Small electronic packages slide down an inclined chute into tubes. This piece holds the chute parallel to the deck beneath it. Take the deck's surface and the chute's centreline as datum.

- Chute: 80 mm wide, flat underside 95 mm above the deck, fixed by two M4 screws from above at 34 mm either side of the centreline.
- Deck: 10 mm plate, two M5 screws from below, also at ±34 mm.
- Deck and chute slope at 29°. A hand on the chute may push one stand down the slope with 220 N. A vibrator shakes the chute.
- A bundle of air tubes has to be tied to the stand's side, 60 mm up.
- Clean room; nothing may flake or rust.
- 80 a year.

The chute has to lie parallel to the deck, so the stand's two ends must be parallel and its height true. One solid piece milled from 6061 plate gives both, where a folded bracket would add the error of its bends. It is 80 wide like the chute, 95 high and 16 thick.

A 44 x 51 window in the middle leaves two legs, each 18 x 16. Their worst load is the push down the slope: 220 N acting 73 mm above the window's foot is 16 N m, about 10 MPa in the two legs together. The window also gives a cable tie a way round the rear leg at 60 mm, so the tube bundle needs no clip. Its corners have a radius of 8 for a stout cutter.

Threads 14 deep, M5 below and M4 above, sit in line with the legs, where there is metal enough. That is at least 2.8 diameters of thread, which suits aluminium under vibration. Anodising keeps the surface clean.

The part in build123d (millimetres):

```python
"""Chute stand."""

from build123d import *

def row(count, pitch, middle=0):
    """Evenly spaced values about a middle."""
    return [middle + (k - (count - 1) / 2) * pitch for k in range(count)]


PITCH = {3: 0.5, 4: 0.7, 5: 0.8, 6: 1, 8: 1.25, 10: 1.5, 12: 1.75, 16: 2, 24: 3}  # ISO 261 coarse
CENTRE = [(0, 0)]
DECK_T = 10
CHUTE_Z = 105
CHUTE_W = 80
CHUTE_SCREW_PITCH = 68
CHUTE_STAND_T = 16
ADD, CUT = Mode.ADD, Mode.SUBTRACT
HANGING = (Align.CENTER, Align.CENTER, Align.MAX)
CALLOUTS = []  # each hole as a drawing calls it out: place, diameter, depth, kind, pitch, lead-in


def top(z, points=CENTRE):
    """Places on a face that looks up. Here and in bottom(), each place's z points out of the face."""
    return [Pos(x, y, z) for x, y in points]


def bottom(z, points=CENTRE):
    return [Pos(x, y, z) * Rot(180, 0, 0) for x, y in points]


def slab(size, z0, z1, r=0, at=CENTRE, mode=ADD, turn=0):
    """Rectangles with corners of radius r, extruded from z0 to z1."""
    with BuildSketch(Plane.XY.offset(z0)) as sketch:
        with Locations(*at):
            if r:
                RectangleRounded(size[0], size[1], r, rotation=turn)
            else:
                Rectangle(size[0], size[1], rotation=turn)
    extrude(sketch.sketch, amount=z1 - z0, mode=mode)


def prism(axis, outline, start, end, mode=ADD):
    """An outline of corners (u, v) or (u, v, radius), extruded along x (u, v = y, z), y (x, z) or z (x, y)."""
    plane, sign = {"x": (Plane.YZ, 1), "y": (Plane.XZ, -1), "z": (Plane.XY, 1)}[axis]
    with BuildSketch(plane.offset(sign * start)) as sketch:
        Polygon(*[corner[:2] for corner in outline], align=None)
        for u, v, radius in [corner for corner in outline if len(corner) == 3]:
            fillet(sketch.vertices().sort_by_distance((u, v, 0))[0], radius)
    extrude(sketch.sketch, amount=end - start, dir=plane.z_dir * sign, mode=mode)


def mirrored(half):
    """An outline from its half at positive u."""
    return half + [(-corner[0], *corner[1:]) for corner in half[::-1]]


def bore(places, d, depth, kind="plain", pitch=0, lead=0):
    CALLOUTS.extend((place, d, depth, kind, pitch, lead) for place in places)
    with Locations(*places):
        Cylinder(d / 2, depth, align=HANGING, mode=CUT)
        if lead:
            Cone(d / 2, d / 2 + lead, lead, align=HANGING, mode=CUT)


def tap_through(places, m, depth, pitch=None):
    bore(places, m, depth, "thread", pitch or PITCH[m])


def tap(places, m, depth, pitch=None):
    """Blind threads, drilled three pitches deeper."""
    pitch = pitch or PITCH[m]
    bore(places, m - pitch, depth + 3 * pitch, "core")
    tap_through(places, m, depth, pitch)


def chute_screws(*places):
    return [(x, y) for x in places for y in row(2, CHUTE_SCREW_PITCH)]


high = CHUTE_Z - DECK_T
with BuildPart() as stand:
    slab((CHUTE_STAND_T, CHUTE_W), 0, high)
    prism("x", mirrored([(22, 22, 8), (22, high - 22, 8)]), -CHUTE_STAND_T, CHUTE_STAND_T, CUT)
    tap(bottom(0, chute_screws(0)), 5, 14)
    tap(top(high, chute_screws(0)), 4, 14)

result = stand.part
```
